- Stiffens a trolley's side beam directly over the saddle on which it pivots.
- Datum: the corner between the web's outer face and the top of the lower flange, at the pivot's centre line.
- The lower flange reaches 52 mm outward from the datum.
- A sloping cover plate closes the beam above. Its underside is 164 mm over the datum and falls toward the front at 39°.
- The saddle presses up under the flange with 261 kN, spread over 99 mm of width. The 52 mm outside the web receive about 137 kN, which must reach the web.
- Painted structure, outdoors.
- Needed: 40 a year.

Without support, the outer part of the flange would bend upward about the web. An upright plate across the flange carries that force into the web by shear.

It is cut from 12 mm S355 plate and tumbled to take off the burrs. The foot covers the full 52 mm. Even if all 137 kN went through it, the stress would be 137,000 / (52 × 12) = 220 MPa.

The height is 158 mm. The plate's front face stands about 5 mm ahead of the pivot, where the cover is 160 mm up, so 2 mm stay free. A long edge on the web keeps the weld stress low.

The outer edge rises 15 mm, then slopes in to a top 20 mm wide, because the force has moved into the web by then.

The part in build123d (millimetres):

```python
"""Pivot gusset.

x runs outward from the web and y up from the flange. z = 0 is a face of the plate,
which stands from 5 mm ahead of the pivot's centre line to 7 mm behind it.
"""

from build123d import *

BEAM_Y, FLANGE_W, FLANGE_T = 415, 100, 12  # flanges of all four side beams
OUTSIDE_Y = BEAM_Y + FLANGE_W / 2
WEB_Y = 393
WEB_T = 20
WEB_OUT_Y = WEB_Y + WEB_T
BEAM_BOTTOM, BEAM_TOP = 479, 648


def outline(points, plane=Plane.XY):
    with BuildSketch(plane) as sketch:
        Polygon(*[p[:2] for p in points], align=None)
        for x, y, size in (p for p in points if len(p) == 3):
            corner = sketch.vertices().sort_by_distance((x, y, 0))[0]
            if size > 0:
                fillet(corner, size)
            else:
                chamfer(corner, -size)
    return sketch.sketch


def plate(points, thick):
    with BuildPart() as piece:
        extrude(outline(points), amount=thick)
    return piece.part


w, h = OUTSIDE_Y - WEB_OUT_Y, BEAM_TOP - BEAM_BOTTOM - 11

result = plate([(0, 0), (w, 0), (w, 15), (20, h), (0, h)], FLANGE_T)
```
